We need the large gear of a twist joint, which must also be the joint's overload clutch. It sits on a stainless hub and normally turns with it. At 1.3 N m it must slip, before the motor's gearbox is hurt.

Measure z from the hub's flat face, 29.6 mm across. From there the hub's 20 mm seat rises to z 5.2. A flat spring washer, 28.4 mm across and 0.8 thick, turns with the hub and presses the gear against that face with 600 N. Its near face lies at z 2.5, and a ring nut 27 mm across follows it up to z 5.2, pressing it by a lip 21.4 mm across. Greased friction is about 0.08.

The pinion has 13 teeth, module 0.5, 20°, profile shift +0.25, at 20.25 mm centres, with teeth from z 1.6 to 5.5. At the pinion a frame reaches round the gear: one face at z 5.7, and a finger below z 1.3 that comes to 15.2 mm from the axis. Ten a year.

At 20.25 mm centres and module 0.5, a pinion of 13 teeth needs a gear of 68. Its profile shift of −0.25 balances the pinion's.

The slip torque comes from two raised lands, each 0.4 mm proud of the web. One bears on the hub's face at a mean radius of 14.1 mm; the washer presses the other at its inner edge, at 13.2 mm. So 600 N × 0.08 × 27.3 mm = 1.3 N m. The lands keep these radii known, which a full flat face would not.

Phosphor bronze runs on the steel hub and washer. The blank is turned, then hobbed. The teeth are 3.55 mm wide and leave 0.35 and 0.5 mm to the frame. Below them the body steps down to 29.6 mm, which clears the finger by 0.4 mm and, being under the 32.5 mm root circle, lets the hob run out. A 28.8 mm pocket takes washer and nut within the gear's width.

The model, in CadQuery:

```python
"""Roll gear. The hub's flat face, the brief's z 0, lies at z -1.4 here."""

import math
import cadquery as cq

MODULE, PRESSURE_ANGLE, BACKLASH = 0.5, 20, 0.05
ROLL_TEETH = 68
ROLL_SHIFT = 0.25
ROLL_GEAR_Y = (0.25, 3.8)
ROLL_HUB_D = 29.6
ROLL_SEAT_D = 20
ROLL_LANDS_Y = (-1.4, 1.1)
ROLL_RELIEF = 0.4
ROLL_SPRING_D = 28.4
ROLL_WEB_Y = (ROLL_LANDS_Y[0] + ROLL_RELIEF, ROLL_LANDS_Y[1] - ROLL_RELIEF)


def disc(diameter, span):
    """A round disc over a span of z."""
    return cq.Workplane("XY", origin=(0, 0, span[0])).circle(diameter / 2).extrude(span[1] - span[0])


def toothed(teeth, span, shift=0.0):
    """An involute gear over a span of z, with a tooth on +x."""
    pitch = MODULE * teeth / 2
    base = pitch * math.cos(math.radians(PRESSURE_ANGLE))
    root, tip = pitch + (shift - 1.25) * MODULE, pitch + (shift + 1) * MODULE
    thickness = MODULE * (math.pi / 2 + 2 * shift * math.tan(math.radians(PRESSURE_ANGLE))) - BACKLASH

    def involute(r):
        return math.tan(math.acos(base / r)) - math.acos(base / r)

    def at(r, side, middle):
        angle = middle + side * (thickness / (2 * pitch) + involute(pitch) - involute(r))
        return r * math.cos(angle), r * math.sin(angle)

    flank = (2 * root + tip) / 3
    outline = cq.Workplane("XY", origin=(0, 0, span[0])).moveTo(*at(root, -1, 0))
    for k in range(teeth):
        middle = 2 * math.pi * k / teeth
        if k:
            outline = outline.lineTo(*at(root, -1, middle))
        outline = (
            outline.threePointArc(at(flank, -1, middle), at(tip, -1, middle))
            .lineTo(*at(tip, 1, middle))
            .threePointArc(at(flank, 1, middle), at(root, 1, middle))
        )
    return outline.close().extrude(span[1] - span[0])


gear = (
    toothed(ROLL_TEETH, ROLL_GEAR_Y, -ROLL_SHIFT)
    .union(disc(ROLL_HUB_D, (ROLL_LANDS_Y[0], ROLL_GEAR_Y[0])))
    .cut(disc(ROLL_SEAT_D + 0.05, (ROLL_LANDS_Y[0], ROLL_GEAR_Y[1])))
    .cut(disc(26.8, (ROLL_LANDS_Y[0], ROLL_WEB_Y[0])))
    .cut(disc(26.4, (ROLL_WEB_Y[1], ROLL_GEAR_Y[1])))
    .cut(disc(ROLL_SPRING_D + 0.4, (ROLL_LANDS_Y[1], ROLL_GEAR_Y[1])))
)

result = gear
```
